All supply plugs of an indoor milling robot end in one dustproof box behind its foot, 200 a year; from the middle of its underside (X right, Y away from the robot, Z up) it stands on two M10 screws at X ±80, Y -97, and 14 cables and an air hose leave toward the robot through a transit for a 76 hole at X 0, Z 66. The far side takes a plug housing (cutout 112 by 35, flange 140 by 43, M4 screws at ±65 and ±16 from its centre) at X 32, Z 96, M25 sockets at X -62 and -100, Z 92, and at X 98, Z 46, an M16 air union at X -98 and an M8 earth stud at X -50, both at Z 46. Inside, a 170 by 80 circuit board rests at Z 16 on M3 screws at X ±79, Y 34 and 102; it must be reachable from above, and condensation must run out.

Sockets that screw straight into the wall need thread, and sheet has none to give. A sand casting in A356 with 7 walls does, and 200 boxes don't pay for a die.

The box is 290 by 250 by 130, cast rim up on one core, with 1.5° of draft. Since the draft leaves the walls leaning, each socket gets a flat milled seat. The plug housing sits in a shallow window.

The top is open for service. Its rim turns inward as a flange 19 wide and 14 high. Twelve M5 threads run round it, and inside them a groove 3.2 deep, which squeezes a 4 mm cord by a fifth. With the groove inside the screws, no lid screw's hole leads past the seal.

Four cast bosses carry the board at Z 16, clear of the 7 floor. An M12 x 1.5 thread in the floor takes a breather drain.

The part in FreeCAD (millimetres):

```python
"""Connector box."""

import math

import FreeCAD as App
import Part
from FreeCAD import Vector


def corners(u, v):
    return [(u, v), (-u, v), (-u, -v), (u, -v)]


def facing(way, x=0.0, y=0.0, z=0.0):
    """The face through a point that looks along "+X", "-Z" and so on. Its first axis is Y on an X face, else X."""
    normal = Vector(*(float(way[0] + "1") * (axis == way[1]) for axis in "XYZ"))
    first = Vector(0, 1, 0) if way[1] == "X" else Vector(1, 0, 0)
    return App.Placement(Vector(x, y, z), App.Rotation(first, normal.cross(first), normal, "ZXY"))


# Holes are (face, spots, d, depth, tapped, fine); fine: the pitch of a fine thread
CENTRE = [(0, 0)]
BOX_UP = 114
BOX_FEET = [(-80, 478), (80, 478)]
CABLE_PORT_D, CABLE_PORT_UP = 76, 180
BOX_SIZE, BOX_WALL, BOX_Y = (290, 250, 130), 7, 575
BOX_LID_HOLES = (facing("+Z", z=BOX_SIZE[2]), [*corners(135, 115), *corners(45, 118.5), *corners(138.5, 38)], 5, 9, True)
BOX_RIM = (19, 14)  # the width and height of the flange inside the mouth
LID_GROOVE = (4.76, 3.2)
LID_CORD_PATH = (BOX_SIZE[0] - 27, BOX_SIZE[1] - 27, 20)  # inside the screws: length, width, corner
BOX_DRAIN = (facing("-Z"), CENTRE, 12, BOX_WALL, True, 1.5)
BOX_FOOT_HOLES = (facing("+Z", z=BOX_WALL), [(x, y - BOX_Y) for x, y in BOX_FEET], 11, BOX_WALL)
BOARD_AT = (0, 68, 16)
BOARD_HOLES = (facing("+Z", *BOARD_AT), corners(79, 34), 3, 8, True)
PANEL = facing("+Y", 0, BOX_SIZE[1] / 2 - 3, 92)
LOW_PANEL = facing("+Y", 0, BOX_SIZE[1] / 2 - 4, 46)
PANEL_SOCKETS = {"spindle": (PANEL, -62, 25), "signals": (PANEL, -100, 25), "data": (LOW_PANEL, 98, 25), "air": (LOW_PANEL, -98, 16), "earth": (LOW_PANEL, -50, 8)}  # face, x, thread
MOTOR_PANEL = facing("+Y", 32, BOX_SIZE[1] / 2 - 3, 96)
MOTOR_FLANGE, MOTOR_CUTOUT, MOTOR_SPOTS = (140, 43), (112, 35), corners(65, 16)  # bulkhead housing of size 24 B
MOTOR_WINDOWS = [((MOTOR_FLANGE[0] + 3, MOTOR_FLANGE[1] + 3), 3, 0), (MOTOR_CUTOUT, 0, -BOX_WALL)]  # size, top, floor
WINDOW_CORNER = 4
BOX_PORT = facing("-Y", 0, -BOX_SIZE[1] / 2, CABLE_PORT_UP - BOX_UP)


def rounded_rectangle(length, width, corner, z=0.0):
    """The outline of a centred rectangle with round corners, at a height."""
    arcs = [
        Part.makeCircle(corner, Vector(x, y, z), Vector(0, 0, 1), 90 * i, 90 * i + 90)
        for i, (x, y) in enumerate(corners(length / 2 - corner, width / 2 - corner))
    ]
    edges = []
    for i, arc in enumerate(arcs):
        edges += [arc, Part.makeLine(arc.Vertexes[-1].Point, arcs[(i + 1) % 4].Vertexes[0].Point)]
    return Part.Wire(edges)


def block(length, width, corner, z, height):
    """A straight block with round corners."""
    return Part.Face(rounded_rectangle(length, width, corner, z)).extrude(Vector(0, 0, height))


def drafted_block(length, width, corner, bottom, top, draft=1.5):
    """A block with round corners that has its full size at the top and narrows downwards."""
    inset = (top - bottom) * math.tan(math.radians(draft))
    low = rounded_rectangle(length - 2 * inset, width - 2 * inset, corner - inset, bottom)
    return Part.makeLoft([low, rounded_rectangle(length, width, corner, top)], True, True)


def boss(face, spot, d, depth, draft=6):
    """A drafted round boss under a face."""
    base = face.multVec(Vector(*spot, -depth))
    return Part.makeCone(d / 2 + depth * math.tan(math.radians(draft)), d / 2, depth, base, face.Rotation.multVec(Vector(0, 0, 1)))


def bore(face, spot, d, start, end):
    """A cylinder square to a face, between two heights over it."""
    return Part.makeCylinder(d / 2, end - start, face.multVec(Vector(*spot, start)), face.Rotation.multVec(Vector(0, 0, 1)))


PITCH = {2.5: 0.45, 3: 0.5, 4: 0.7, 5: 0.8, 6: 1, 8: 1.25, 10: 1.5, 12: 1.75, 14: 1.5, 16: 2, 18: 1.5, 20: 2.5, 25: 1.5}


def tap_drill(d, pitch):
    return round(d - pitch + 0.01 * (d == 8) - 0.01 * (d == 12), 1)


def holes(face, spots, d, depth, tapped=False, fine=None):
    """Drilled or tapped holes; a tap's hole goes three pitches deeper than its thread."""
    tools = [bore(face, spot, d, -depth, 1) for spot in spots]
    if tapped:
        pitch = fine or PITCH[d]
        tools += [bore(face, spot, tap_drill(d, pitch), -depth - 3 * pitch, -depth) for spot in spots]
    return tools


def seat(face, x, d, depth=0, over=6):
    """A milled round face or bore; over: cleared above the face."""
    return bore(face, (x, 0), d, -depth, over + 0.01)


BOX_SEATS = [*(seat(face, x, d + 12) for face, x, d in PANEL_SOCKETS.values()), seat(BOX_PORT, 0, CABLE_PORT_D, BOX_WALL + 5)]
PANEL_THREADS = [*((face, [(x, 0)], d, BOX_WALL, True) for face, x, d in PANEL_SOCKETS.values()), (MOTOR_PANEL, MOTOR_SPOTS, 4, BOX_WALL, True)]


def box_room():
    (width, depth, height), (rim, rim_height) = BOX_SIZE, BOX_RIM
    room = drafted_block(width - 2 * BOX_WALL - 1, depth - 2 * BOX_WALL - 1, 9, BOX_WALL, height - rim_height)
    room = room.makeFillet(4, [e for e in room.Edges if abs(e.CenterOfMass.z - BOX_WALL) < 0.01])
    mouth = block(width - 2 * rim, depth - 2 * rim, LID_CORD_PATH[2] - 5, height - rim_height, rim_height + 3)
    room = room.fuse(mouth).removeSplitter()
    face, spots = BOARD_HOLES[:2]
    return room.cut([boss(face, spot, 7, BOARD_AT[2] - BOX_WALL + 1, draft=12) for spot in spots])


def box_skin():
    width, depth, height = BOX_SIZE
    skin = drafted_block(width, depth, 14, 0, height + 3)
    return skin.common(Part.makeBox(width, depth, height, Vector(-width / 2, -depth / 2, 0)))


def cord_path(grown=0.0):
    length, width, corner = LID_CORD_PATH
    return block(length + 2 * grown, width + 2 * grown, corner + grown, BOX_SIZE[2], -LID_GROOVE[1])


groove = cord_path(LID_GROOVE[0] / 2).cut(cord_path(-LID_GROOVE[0] / 2))
box = box_skin().cut(box_room())
for size, top, floor in MOTOR_WINDOWS:
    window = block(*size, WINDOW_CORNER, floor, top - floor)
    box = box.cut(window.transformed(MOTOR_PANEL.toMatrix()))
box = box.cut(groove)

tools = list(BOX_SEATS)
for feature in [*PANEL_THREADS, BOX_LID_HOLES, BOX_FOOT_HOLES, BOARD_HOLES, BOX_DRAIN]:
    tools += holes(*feature)

result = box.cut(tools)
Part.show(result)
```
